- Job: guide the free end of a ball screw radially, let it grow lengthwise, and carry a rubber end stop.
- Datum: floor of the end plate's recess, heights toward the screw.
- Recess: 38 mm bore, 8 mm deep. Four M3 screws come through its floor on a 32 mm circle, at 0, 90, 180 and 270°, and reach 5 mm in.
- Bearing: 26 mm outside, 8 mm wide, at heights 4 to 12. It is already on the screw when the holder slides over it.
- Circlip below the bearing, at heights 3 to 4; its lugs sweep a 16.6 mm circle.
- Rubber ring: 38 outside, 30 bore, its seat at height 12. It needs centring.
- Movement: about 0.25 mm between body and screw, from 10 to 40 °C.
- Load at an overrun: 1,360 N of motor thrust through the ring, plus an impact of 1.6 J from carriage, screw and motor.
- Quantity: 600 a year.

Pilot and bearing seat must share one axis, so this is a turned piece in 6061, with both cut in one chucking. The pilot is 37.96 mm, for the 38 mm recess.

The 26 mm seat opens toward the screw and is 13 mm deep. Its floor lies at height 3, which gives the bearing 1 mm of float against the 0.25 mm needed. The 20 mm bore behind it clears the circlip's lugs.

A nose of 29.8 mm, 4 mm long, centres the rubber ring. The shoulder around it meets the ring on 366 mm² and takes the motor's thrust at 3.7 MPa. The M3 threads come from the back, 6.5 mm deep, with 1.5 mm of metal on either side.

CAD program (FreeCAD, mm):

```python
"""Bearing holder. Screwed to the idle plate first. Its seat opens toward the motor, and slides over the bearing as the plate goes on."""

from math import cos, radians, sin

import FreeCAD as App
import Part
from FreeCAD import Vector

LEAD_IN = 0.5  # chamfer of seats, spigots and shaft ends
PITCH = {3: 0.5, 4: 0.7, 5: 0.8, 6: 1.0}
IDLE_BUFFER_BORE = 30
IDLE_D = 26
HOLDER_CIRCLE = 32
HOLDER_D = 38
HOLDER_L = 16
HOLDER_PLAY = 0.04
HOLDER_SEAT_L = 13
HOLDER_BORE = 20
HOLDER_THREAD = 6.5
HOLDER_NOSE_D, HOLDER_NOSE_L = IDLE_BUFFER_BORE - 0.2, 4  # centres the buffer


def polar(diameter, angles):
    return [Vector(diameter / 2 * cos(radians(a)), diameter / 2 * sin(radians(a)), 0) for a in angles]


HOLDER_SCREWS = polar(HOLDER_CIRCLE, (0, 90, 180, 270))
UP = Vector(0, 0, 1)
DOWN = Vector(0, 0, -1)


def drilled(diameter, depth, start, direction):
    return Part.makeCylinder(diameter / 2, depth, start, direction)


def tapped(size, depth, start, direction):
    thread = drilled(size, depth, start, direction)
    return thread.fuse(drilled(size - PITCH[size], depth + 3 * PITCH[size], start, direction))


def seat(diameter, depth, start, direction, lead=LEAD_IN):
    cone = Part.makeCone(diameter / 2 + lead, diameter / 2, lead, start, direction)
    return drilled(diameter, depth, start, direction).fuse(cone)


holder = Part.makeCylinder((HOLDER_D - HOLDER_PLAY) / 2, HOLDER_L - HOLDER_NOSE_L)
holder = holder.makeChamfer(LEAD_IN, [e for e in holder.Edges if isinstance(e.Curve, Part.Circle)])
nose = Part.makeCylinder(HOLDER_NOSE_D / 2, HOLDER_L)
nose = nose.makeChamfer(LEAD_IN, [e for e in nose.Edges if e.BoundBox.ZMin > HOLDER_L - 0.01])
holder = holder.fuse(nose).removeSplitter()

top = Vector(0, 0, HOLDER_L)
holder = holder.cut(seat(IDLE_D, HOLDER_SEAT_L, top, DOWN))  # H7; the 6000's outer ring floats in it
holder = holder.cut(drilled(HOLDER_BORE, HOLDER_L, top, DOWN))
for screw in HOLDER_SCREWS:
    holder = holder.cut(tapped(3, HOLDER_THREAD, screw, UP))

result = holder.removeSplitter()
Part.show(result)
```
